A hand pump draws reagent from a bottle through this one-way valve, screwed into the pump block from below. Depths are from the flat floor of the block's port, downward.

- Port: 11 mm plain bore to 3 mm depth, then M12 × 1 thread to the mouth at 12 mm. The PTFE floor is the sealing face, and has a 3.5 mm hole 2.2 mm off centre.
- Closing element: a loose 6 mm alumina ball, which the floor stops when it lifts.
- Intake tube: 7.6 mm outside, 6 mm inside, pushed on by hand. It must hold 24 N.
- A 5 mm return tube hangs 10.5 mm off the axis, so stay within 7.5 mm of the axis below the port.
- Reagents: dilute acids, ethanol, bleach. Steam at 121 °C.
- No rubber in contact with liquid.
- 20,000 a year.

ETFE resists these reagents and can be injection moulded with threads and a barb, so the valve is one piece. Its flat end, from 8 to 10.8 mm in diameter, presses on the PTFE floor and seals without a gasket.

The ball falls on a 45° cone and touches it on a 4.2 mm circle, just outside the 4 mm throat. It sits so that its top is 1.5 mm under the floor. Lifted, it opens about π × 4.2 × 1.5 × 0.7 = 14 mm², slightly more than the throat's 12.6 mm². Four ribs keep it central with 0.2 to 0.3 mm of play on each side and let liquid pass between them.

A 10 mm hexagon below the thread takes a spanner and stays clear of the return tube. The barb's 6.6 mm crest stretches the tube by a tenth. The stem behind it has at least 1 mm of wall, and 24 N over 15 mm² is 1.6 MPa. A sleeve in the mould forms the crest without a seam that could leak.

The model, in CadQuery:

```python
"""Intake valve."""

import math
import cadquery as cq

DRAFT = 0.6
PORT_D = 12
PORT_CORE = 11
PORT_DEPTH = 12
SPIGOT_L = 4
INTAKE_BALL, INTAKE_BORE, INTAKE_CHAMBER, INTAKE_L, OLIVE_L, CREST_D, CREST_H = 6, 4, 8, 19, 14, 6.6, 7
VALVE_HEX = 10
LIFT = 1.5
DIP_D = 7.6
DIP_WALL = 0.8
INTAKE_CENTRE = -LIFT - INTAKE_BALL / 2


def spin(*points):
    """Revolves an outline of (radius, height) points."""
    return cq.Workplane("XZ").polyline(points).close().revolve(360, (0, 0, 0), (0, 1, 0))


def prism(*points, half):
    """Extrudes an outline of (x, z) points to both sides."""
    return cq.Workplane("XZ").polyline(points).close().extrude(half, both=True)


def hexagon(across_flats, top, bottom):
    """A hexagon that narrows downwards."""
    return (
        cq.Workplane(cq.Plane((0, 0, top), (1, 0, 0), (0, 0, -1)))
        .polygon(6, across_flats / math.cos(math.radians(30)))
        .extrude(top - bottom, taper=DRAFT)
    )


def ball_guides(ball, low, high):
    guide = prism((ball / 2 + 0.2, low), (ball / 2 + 1.3, low), (ball / 2 + 1.3, high), (ball / 2 + 0.3, high), half=0.5)
    guides = cq.Workplane("XY")
    for angle in (45, 135, 225, 315):
        guides = guides.add(guide.rotate((0, 0, 0), (0, 0, 1), angle))
    return guides


apex, end, olive = INTAKE_CENTRE - INTAKE_BALL / math.sqrt(2), -INTAKE_L - OLIVE_L, DIP_D / 2 - DIP_WALL
start, stop, r = -SPIGOT_L, -PORT_DEPTH - 0.5, INTAKE_CHAMBER / 2

body = spin((0, 0), (PORT_CORE / 2 - 0.1, 0), (PORT_CORE / 2 - 0.1, start), (PORT_D / 2, start - 0.6), (PORT_D / 2, stop), (olive - 0.1, stop),
            (olive - 0.1, end + CREST_H), (CREST_D / 2, end + CREST_H), (CREST_D / 2, end + CREST_H - 1), (olive - 0.2, end), (0, end))
body = body.union(hexagon(VALVE_HEX, stop, -INTAKE_L))
body = body.cut(
    spin((0, 0), (r, 0), (r - 0.1, apex + r - 0.1), (INTAKE_BORE / 2, apex + INTAKE_BORE / 2), (INTAKE_BORE / 2 - 0.25, end), (0, end))
)
for guide in ball_guides(INTAKE_BALL, apex + r - 1, -0.5).vals():
    body = body.union(cq.Workplane(obj=guide))

result = body
```
